Long grass and people's hands must be kept off the silencer at the end of our mower. Measure x outward from the machine's middle, y across, z from the ground.

The silencer is 100 mm in diameter and 440 mm long, with its axis at x 505, z 504. Its 30 mm outlet points outward at y 200, z 502 and ends at x 571. Silencer and outlet also work up to 50 mm lower; the shield stays put.

It sits on a ledge at z 580.8, which reaches out to x 528 and has M5 screws at x 517, y ±72 and ±216. A winch moves past outside. It stays at least 66 mm from the line x 533, z 517 down to 50° below the horizontal, and 63 mm beneath that. Stay within y ±300. Heat must escape, and rain and hot gas must do no harm. 150 a year.

The winch sets the curve. A 65 mm radius about x 533, z 517 passes it by 2 mm at the tightest place, the lower edge, and keeps at least 20 mm from the silencer's body over the whole stroke.

The sheet starts flat on the ledge, then wraps 135° round the front and ends at about z 468. With the silencer at its lowest, the outlet's top is at 467 mm, so it blows out just beneath. At its highest it blows through an oval opening 60 mm wide. In between, the gas partly strikes the edge, and the heat there has to be tested.

The length is 540 mm, 50 mm past the silencer at each end. Rows of 8 mm holes let heat out and keep fingers in front of the sheet. Through 22 mm holes a whole finger would go and touch the silencer, which is about 35 mm behind the nearest holes. The 354 small holes leave 178 cm² open, as much as 47 of the large ones.

Even so, the shield does not keep hands and grass off by itself. Below its edge the silencer is bare, by 14 mm at its highest and 64 mm at its lowest. A longer shield can't cover that, as the silencer and the winch move through the room there. The shield's ends are open, and a hand can reach in there to the silencer's end faces. Fingers also fit through the oval opening, and the outlet is only 25 mm behind it. So I ask the silencer's designer for a second guard that is fixed to the silencer and moves with it: the same steel, bent half round from the silencer's top over the front to its underside, with an outside radius of 57 mm about the silencer's axis, closed ends, holes of 8 mm at most and an opening for the outlet. It passes the shield by 13 mm. The winch moves along with it, 4 mm away. It stands only 6 mm off the silencer and gets hot itself, and fingers and dry grass can still reach it from below, through the shield's open ends and through the oval opening, and thin stalks through the 8 mm holes, so its heat has to be tested too before the mower is used. The outlet itself stays bare, and a hot-surface sign above the shield must warn of it. The model below is the shield alone. The guard belongs to the silencer, and the mower must not run without it.

I choose 1.2 mm 304 stainless, which needs no paint that would burn off. Holes and outline are cut by laser in the flat, then the sheet is rolled.

CAD program (CadQuery, mm):

```python
"""Exhaust shield."""

from math import cos, radians, sin
import cadquery as cq

CLEAR = {3: 3.4, 4: 4.5, 5: 5.5, 6: 6.6, 8: 9, 10: 11, 12: 13.5}
OUTLET_Y = 200
PANEL_X, SHIELD_AT, SHIELD_R, SHIELD_HALF, SHIELD_T, SHIELD_WRAP = 500, (533, 517), 65, 270, 1.2, 135
SHIELD_HOLE = 8  # keeps fingers off the silencer
SHIELD_PITCH = 14
SHIELD_SCREWS = [(517, y) for y in (-216, -72, 72, 216)]


def polar(r, angle, about=(0, 0)):
    return about[0] + r * cos(radians(angle)), about[1] + r * sin(radians(angle))


def facing(angle):
    return cq.Plane(
        origin=(SHIELD_AT[0], 0, SHIELD_AT[1]),
        xDir=(0, 1, 0),
        normal=(cos(radians(angle)), 0, sin(radians(angle))),
    )


top, end = SHIELD_AT[1] + SHIELD_R, 90 - SHIELD_WRAP
lip = polar(SHIELD_R, end, SHIELD_AT)
tip = polar(4, end - 90, lip)
inner_r = SHIELD_R - SHIELD_T

part = (
    cq.Workplane("XZ")
    .moveTo(PANEL_X + 6, top)
    .lineTo(SHIELD_AT[0], top)
    .threePointArc(polar(SHIELD_R, 0, SHIELD_AT), lip)
    .lineTo(*tip)
    .lineTo(*polar(SHIELD_T, end + 180, tip))
    .lineTo(*polar(inner_r, end, SHIELD_AT))
    .threePointArc(polar(inner_r, 0, SHIELD_AT), (SHIELD_AT[0], top - SHIELD_T))
    .lineTo(PANEL_X + 6, top - SHIELD_T)
    .close()
    .extrude(SHIELD_HALF, both=True)
)

for row in range(11):
    ys = [(k - 17 + row % 2 / 2) * SHIELD_PITCH for k in range(35 - row % 2)]
    holes = (
        cq.Workplane(facing(77 - 10.5 * row))
        .workplane(offset=SHIELD_R / 2)
        .pushPoints([(y, 0) for y in ys if row < 7 or abs(y - OUTLET_Y) > 48])
        .circle(SHIELD_HOLE / 2)
        .extrude(1.5 * SHIELD_R)
    )
    part = part.cut(holes)

outlet = (
    cq.Workplane(facing(-13))
    .workplane(offset=SHIELD_R - 15)
    .center(OUTLET_Y, 0)
    .ellipse(30, 0.34 * (SHIELD_R - 15))
    .workplane(offset=20)
    .ellipse(30, 0.34 * (SHIELD_R + 5))
    .loft(ruled=True)
)
screws = (
    cq.Workplane("XY", origin=(0, 0, top))
    .pushPoints(SHIELD_SCREWS)
    .circle(CLEAR[5] / 2)
    .extrude(-SHIELD_T)
)

result = part.cut(outlet).cut(screws)
```
